- Carries six sprung wheel units along one side of a tracked vehicle's steel hull.
- Datum: the hull's side face, at mid-length of the wheel row and 228 mm above ground.
- The units' flat back faces stand 60 mm out from the hull, at 95, 285 and 475 mm to either side of the datum.
- Each is held by six M8 screws, 40 mm to either side of its centre, at heights -25, 0 and 25. They reach 8 mm past the back face.
- Each back face has an open slot, 8 mm wide, from height -36 to -11, with a key, set in retaining compound, that must be kept in.
- Load for each unit: 1,280 N upward, 88 mm out from the hull; 2,500 N fore and aft, 143 mm below the datum.
- Room: brackets start 51 mm above the datum; the road wheels rise to 48 mm below it. Behind it, a sliding plate comes within 549 mm, and the idler wheel that the plate carries within 528 mm. Both kinds of wheel start 26 mm out from the hull.
- Mud, water and stones.
- 120 a year.

What matters is a straight, stiff face 60 mm out from the hull, with 36 threads in it. A solid bar would weigh far too much, and a folded channel would twist under loads that act outside it. A rectangular tube is closed, comes straight from the mill and needs little more than sawing, drilling and tapping.

I take 80 x 60 x 8 mm tube in S235, 60 mm deep to meet the units, 1,050 mm long. Its ends stand 10 mm beyond the last screws and 24 mm short of the sliding plate, and the rear end clears the idler wheel at its foremost by 3 mm. A tube 4 mm longer would leave only 1 mm there, less than sawing and welding can be sure to keep. The 8 mm wall gives each M8 thread a full diameter of engagement. The tube must be hot-finished, with outside corners of at most 12 mm, against the 10 mm drawn: cold-formed tube with this wall has corners of 16 to 24 mm, and the upper and lower screws would sit on the curve.

The fore-and-aft force turns a unit with 2,500 x 0.143 = 358 N m, which, with the force itself, puts about 1.7 kN across the most loaded screw; a tightened M8 holds that by friction. The outer face also keeps the keys in, but doesn't close their slots: with 12 mm corners, the lowest 8 mm of each slot lies over the curve, open by up to 3 mm, and only the compound keeps mud out there. The tube is welded to the hull and painted. Open ends would let mud and water in, where there is no paint, so a 3 mm plate is welded into each end before painting, and its weld is ground flush to keep the gap to the idler wheel. The screws, set with thread locker, close the threads.

The model, in build123d:

```python
"""Track beam. X runs along the hull, Y up and Z out from it; the origin is the tube's centre, 30 mm out from the brief's datum."""

from build123d import *

BAND_T = 10
TREAD_H = 10
WHEEL_D = 130
WHEEL_PITCH, WHEEL_COUNT = 190, 6
WHEEL_X = [(k - (WHEEL_COUNT - 1) / 2) * WHEEL_PITCH for k in range(WHEEL_COUNT)]
WHEEL_Z = TREAD_H + BAND_T + WHEEL_D / 2
BEAM_X, BEAM_Z, BEAM_W, BEAM_H, BEAM_T, BEAM_R = 525, 228, 60, 80, 8, 10
END_T = 3  # a plate welded into each end, its weld ground flush
UPRIGHT_SCREW_X, UPRIGHT_SCREW_H = 40, (118, 143, 168)
HERE = Location()
CUT = Mode.SUBTRACT


def grid(xs, ys, z=0):
    return [Pos(x, y, z) for x in xs for y in ys]


def both(value):
    return (-value, value)


def within(frames, *spots):
    return [frame * spot for frame in frames for spot in spots]


def boss(diameter, z0, z1, *places, mode=Mode.ADD):
    with Locations(*within(places or [HERE], Pos(0, 0, (z0 + z1) / 2))):
        Cylinder(diameter / 2, abs(z1 - z0), mode=mode)


def holes(diameter, depth, *places):
    """Holes that go into the work from each place, against its z axis."""
    boss(diameter, -depth, 0, *places, mode=CUT)


with BuildPart() as beam:
    with BuildSketch(Plane.YZ):
        RectangleRounded(BEAM_H, BEAM_W, BEAM_R)
    extrude(amount=BEAM_X, both=True)
    with BuildSketch(Plane.YZ):
        RectangleRounded(BEAM_H - 2 * BEAM_T, BEAM_W - 2 * BEAM_T, BEAM_R - BEAM_T)
    extrude(amount=BEAM_X - END_T, both=True, mode=CUT)  # leaves the end plates
    holes(8, BEAM_T, *grid([x + dx for x in WHEEL_X for dx in both(UPRIGHT_SCREW_X)], [WHEEL_Z + h - BEAM_Z for h in UPRIGHT_SCREW_H], BEAM_W / 2))

result = beam.part
```
